Outer skin for the flank of an indoor warehouse robot; the same part serves both sides. Positions are (along from mid-length, height above floor), mm; along is positive to the right, seen from outside.

- Lies on a flat frame plate, 10 thick, whose top is at 311 and lower edge at 44.
- M4 threads at (±480, 304), (−151, 304), (245, 304) and (±251, 55).
- The deck's underside is at 315 and its edge lies 7.5 inside the frame's outer face. Close the gap between them to view.
- Corner covers begin at ±510. Stay at least 30 above the floor.
- Two small service hatches lie flush in it: 116 × 61 centred at (−228, 267), and 210 × 64 centred at (0, 272.5).
- A fan with a 57 mm bore blows through at (443, 267). No finger or 12.5 ball may enter.
- It comes off for wheel changes.
- 200 a year; no press tool.

With no press tool allowed, this is a laser-cut sheet with a single bend. I take 1.5 mm DC01, powder-coated. The frame behind it carries the loads.

The panel is 1,016 mm long, 2 mm short of the corner covers at each end, and runs from 42 to 314.5 mm high, so it hides the frame's lower edge. At the top a 10.5 mm lip turns inward over the frame plate and reaches 1.5 mm under the deck's edge. That closes the gap, and it stiffens the narrow strip of 9.5 mm left above the longer hatch.

The hatch openings have 0.5 mm of play at the sides and top and 1.5 mm below. Six 4.5 mm holes match the frame's threads, so six screws free the wheel.

For the fan I cut 87 holes of 4 mm at 6.6 mm pitch, which keep fingers out. About 50 lie fully over the bore, some 640 mm², so the airflow has to be tested.

The part in CadQuery (millimetres):

```python
"""Side panel. x runs along the robot from mid-length, y up from the floor, and z outwards from the frame's outer face."""

import math
import cadquery as cq

CLEAR = {3: 3.4, 4: 4.5, 5: 5.5, 6: 6.6, 8: 9, 10: 11}  # clearance holes, ISO 273 medium


def pair(x, y):
    return [(x, y), (-x, y)]


def grid(across, rows, pitch, row_pitch=0):
    return [((i - (across - 1) / 2) * pitch, (j - (rows - 1) / 2) * row_pitch) for j in range(rows) for i in range(across)]


HEIGHT = 320
BODY_Y = 620
SKIN = 1.5
THIN = 5
DECK_Z = HEIGHT - THIN
GAP = 0.5  # round the hatches, and in the seam under the deck
PANEL_LOW, PANEL_TOP, PANEL_LIP = 42, DECK_Z - GAP, 10.5
PANEL_END = 112  # from the body's corner
PANEL_THREAD, PANEL_HIGH_Z, PANEL_LOW_Z = 4, 304, 55
SIDE_SCREWS = pair(480, PANEL_HIGH_Z) + [(-151, PANEL_HIGH_Z), (245, PANEL_HIGH_Z)] + pair(251, PANEL_LOW_Z)
SHORT_HATCH, SHORT_HATCH_AT = (116, 61), (-228, 267)
LONG_HATCH, LONG_HATCH_AT = (210, 64), (0, 272.5)
HATCH_R = 2
VENT_AT, VENT_D, VENT_PITCH, VENT_ROWS, VENT_COUNT = (443, 267), 4, 6.6, 7, 13
VENTS = [(VENT_AT[0] + x, VENT_AT[1] + (j - VENT_ROWS // 2) * VENT_PITCH * math.sin(math.radians(60)))
         for j in range(VENT_ROWS) for x, _ in grid(VENT_COUNT - (j + 1) % 2, 1, VENT_PITCH)]


def hatch_opening(at, size):
    (y, z), (length, height) = at, size
    return (
        cq.Workplane("XY")
        .box(length + 2 * GAP, height + 4 * GAP, SKIN, centered=(True, True, False))
        .edges("|Z").fillet(HATCH_R)
        .translate((y, z - GAP, 0))
    )


def make_side_panel():
    # bent sheet: the skin, with a lip turned in along its top
    panel = (
        cq.Workplane("YZ")
        .polyline([
            (PANEL_TOP, SKIN - PANEL_LIP),
            (PANEL_TOP, SKIN),
            (PANEL_LOW, SKIN),
            (PANEL_LOW, 0),
            (PANEL_TOP - SKIN, 0),
            (PANEL_TOP - SKIN, SKIN - PANEL_LIP),
        ])
        .close()
        .extrude(BODY_Y - PANEL_END, both=True)
    )
    panel = panel.edges(cq.selectors.NearestToPointSelector((0, PANEL_TOP - SKIN, 0))).fillet(SKIN)
    panel = panel.edges(cq.selectors.NearestToPointSelector((0, PANEL_TOP, SKIN))).fillet(2 * SKIN)

    panel = panel.cut(hatch_opening(SHORT_HATCH_AT, SHORT_HATCH)).cut(hatch_opening(LONG_HATCH_AT, LONG_HATCH))

    return (
        panel.copyWorkplane(cq.Workplane("XY"))
        .pushPoints(VENTS).circle(VENT_D / 2).cutThruAll()
        .pushPoints(SIDE_SCREWS).circle(CLEAR[PANEL_THREAD] / 2).cutThruAll()
    )


result = make_side_panel()
```
